- Closes a sprinkler's water motor and carries the spray tube. Positions are z along the axis.
- ABS cup: flange face at z 23.5, radius 27. Its rim rises inside this part to z 32: radius 23.49 for 3 mm as welded (23.63 as moulded), then 23.2. Slot above the axis, 2.9 mm wide at its foot. Joined for good.
- Port plate: radius 23, z 32 to 34, with a notch in its edge above the axis, 3.4 mm wide and 1 mm deep; needs a stop above. Its walls reach radius 22 at the plate, 21.5 at z 40.2 and 20.9 at their top, z 40.8.
- Turbine: radius 10, up to z 41. Its 2 mm spindle ends at z 45.6 and needs a bearing.
- Bypass disc, 16 mm above the axis: 2.35 mm bore to be guided from z 34; its spring bears at z 41.
- Spray tube: 17 mm, enters to z 49.5, with a flat 7.85 from the axis, two 3 mm keyways and a 12 x 2 O-ring on its end. An M22 x 1.5 nut clamps a clip on it at z 59.5.
- 8 bar, 25 L/min; 200,000 a year.

At 8 bar, cap and cup are pushed apart with 1,390 N. An ultrasonic shear weld needs no screws or gasket, and ABS matches the cup. The skirt is moulded with 0.14 mm of stock that melts. Over 3 mm of height the weld sees 3.1 MPa.

The wall is 2.5 to 2.8 mm thick beside the turbine and 2.15 mm by the weld. It is thinnest round the spray tube's socket: 1.4 mm under the thread and 1.25 mm at the mouth. The flat roof is 3.5 mm, as the roof bends under pressure. A step in the bore traps the port plate with 0.1 mm of play, and a key finds the cup's slot so that everything lines up.

Three thin spokes across the outlet hold the spindle's bearing and let the water past. A pointed pin under the roof guides the bypass disc.

The outlet's socket has a flat and two ribs, so the tube goes in one way up and cannot twist. Its O-ring pocket is 1.55 mm deep, which squeezes the 2 mm cord by 22%. The outside of the outlet is turned and threaded after moulding, so no parting line crosses the thread.

The part in CadQuery (millimetres):

```python
"""Motor cap."""

from math import radians, tan
import cadquery as cq

DRAFT = tan(radians(0.6))
TUBE_AT = 49.5
TUBE_D = 17
FLAT = 7.85
CLIP_AT = 10
KEYWAY_W = 3
KEYWAY_R = 7.75
OUTLET_THREAD = (22, 1.5)
OUTLET_RELIEF = 2.5
TUBE_NUT_AT = 49
MOTOR_R, MOTOR_WALL, CAP_TOP = 24.5, 2.4, 44.5
PLATE_Z = 32
PLATE_T = 2
ROOF_Z = 41
SEAM_Z, SEAM_R, WELD_R, WELD_L, MELT = 23.5, 27, 23.35, 3, 0.14  # ultrasonic shear joint: cup and cap are each moulded with MELT of stock all round
PIN_D = 2
BYPASS_Y = 16


def turned(*outline, radii=()):
    """A solid of revolution about z from (r, z) corners; radii: (corner number, radius)."""
    section = cq.Sketch().polygon([*outline, outline[0]])
    for corner, radius in radii:
        nearest = cq.selectors.NearestToPointSelector((*outline[corner], 0))
        section = section.reset().vertices(nearest).fillet(radius).reset()
    return cq.Workplane("XZ").placeSketch(section).revolve(360, (0, 0, 0), (0, 1, 0))


def post(d, z0, z1, slope=-DRAFT):
    """A round post or hole, d across at z0, drafted toward z1."""
    return turned((0, z0), (d / 2, z0), (d / 2 + slope * abs(z1 - z0), z1), (0, z1))


def outlet_socket():
    """The socket that takes the spray tube, with two ribs for its keyways and a pocket for its O-ring."""
    section = (
        cq.Sketch()
        .circle(TUBE_D / 2 + 0.25)
        .push([(0, FLAT + 0.25 + 1)])
        .rect(12, 2, mode="s")
        .reset()
    )
    bore = (
        cq.Workplane("XY", origin=(0, 0, TUBE_AT + CLIP_AT))
        .placeSketch(section)
        .extrude(-CLIP_AT - 0.3, taper=0.9)
    )
    ribs = (
        cq.Workplane("XY", origin=(0, 0, TUBE_AT - 0.3))
        .pushPoints([(KEYWAY_R + 1.18, 0), (-KEYWAY_R - 1.18, 0)])
        .rect(2, KEYWAY_W - 0.08)
        .extrude(CLIP_AT - 2, taper=0.7)
    )
    return bore.cut(ribs).union(post(15.8, TUBE_AT - 1.55, TUBE_AT, 2 * DRAFT))


melt = 0  # draws the cap as welded; for the mould, set it to MELT, which adds the stock

inner, top, seat, end = MOTOR_R - MOTOR_WALL, PLATE_Z + PLATE_T + 0.1, TUBE_AT - 1.55, TUBE_AT + CLIP_AT
major, collar, weld = OUTLET_THREAD[0] / 2, TUBE_NUT_AT - 0.5, WELD_R + MELT - melt
cap = turned((inner, top), (WELD_R - 0.17, top), (WELD_R - 0.06, SEAM_Z + WELD_L + 0.3), (weld - 0.05, SEAM_Z + WELD_L), (weld, SEAM_Z),
             (SEAM_R, SEAM_Z), (SEAM_R, SEAM_Z + 2.3), (MOTOR_R + 1.1, SEAM_Z + 2.3),
             (MOTOR_R + 1, top), (MOTOR_R, top + 2), (MOTOR_R - 0.1, CAP_TOP - 1.6), (MOTOR_R - 1, CAP_TOP - 1.6), (MOTOR_R - 1.05, CAP_TOP), (12.6, CAP_TOP), (12.5, collar),
             (10, collar), (10, collar + OUTLET_RELIEF), (major, collar + OUTLET_RELIEF), (major, end - 3.5), (10.05, end - 2.5), (10, end), (6, end), (6, seat - 1.8),
             (9.2, seat - 1.8), (9.4, ROOF_Z + 1.6), (11, ROOF_Z), (inner - 0.5, ROOF_Z), radii=[(10, 0.6), (12, 1), (13, 0.8), (14, 0.6), (26, 0.8)])
cap = cap.cut(outlet_socket())

# three spokes hold the turbine's second bearing
spokes = (
    cq.Workplane("XY", origin=(0, 0, seat - 1.8))
    .polarArray(4, 90, 360, 3)
    .rect(5, 1.3)
    .extrude(1.8)
)
cap = (
    cap.union(spokes)
    .union(post(4.8, seat, ROOF_Z + 0.3))
    .cut(post(PIN_D + 0.25, ROOF_Z, seat))
    .cut(post(3.6, ROOF_Z + 0.3, ROOF_Z + 1.3, -0.8))
)

# the bypass disc's pointed pin
pin = turned((0, ROOF_Z), (PIN_D / 2 + 0.08, ROOF_Z), (PIN_D / 2, top - 0.4), (0.5, top - 1.2), (0, top - 1.2))
cap = cap.union(pin.translate((0, BYPASS_Y, 0)))

# the key
key = (
    cq.Workplane("XY", origin=(0, WELD_R - 0.3, top))
    .rect(3, 1.6)
    .extrude(SEAM_Z + WELD_L + 0.8 - top, taper=0.9)
)
cap = cap.union(key)

result = cap
```
